Needed: 1,600 rollers a year, to turn a sealing band round at the ends of a linear slide.

The band is polyurethane, 15 mm wide and 0.8 mm thick. It comes in along the top, goes half way round the roller and returns below. It is fitted with 1% of stretch.

From the centre of the roller's pin:
- The pin is steel, 4 mm in diameter, and does not turn.
- The inner faces of the band's two runs lie 6.0 mm above and 6.0 mm below.
- The pocket is 18 mm wide along the pin. It reaches 7.8 mm up and down, and 8.0 mm back. The four corners between its end walls and its top and bottom are rounded to a radius of 3.1 mm.

The band moves at up to 250 mm/s. Some dust gets in, and the roller cannot be reached for oiling.

Acetal slides on a steel pin without oil, which this closed pocket demands. The roller is turned from rod, so bore and outside run true to each other and the band does not pulse.

Its diameter is 11.9 mm, 0.1 under the 12 mm between the band's runs. With the band round it the radius is 6.75 mm, which leaves 1.25 mm to the pocket's back wall and about 1 mm above and below, or 0.6 mm at the band's edges, where the pocket's corners are rounded.

It is 16 mm long: half a millimetre wider than the band on each side, with 1 mm to each end wall of the pocket. It can drift about 0.7 mm either way before its edge meets the rounded corners. The 4.1 mm bore gives 0.1 mm of running play on the pin. At 250 mm/s it turns fewer than seven times a second, so a plain bore is enough and no bearing has to fit into the pocket.

CAD program (OpenSCAD, mm):

```openscad
// D roller.

$fn = 96;

D_ROLLER_D = 12;
D_ROLLER_L = 16;
D_ROLLER_BORE = 4.1;
D_ROLLER_PLAY = 0.1;
eps = 0.01;

module roller() {
    difference() {
        cylinder(d = D_ROLLER_D - D_ROLLER_PLAY, h = D_ROLLER_L, center = true);
        cylinder(d = D_ROLLER_BORE, h = D_ROLLER_L + 2 * eps, center = true);
    }
}

roller();
```
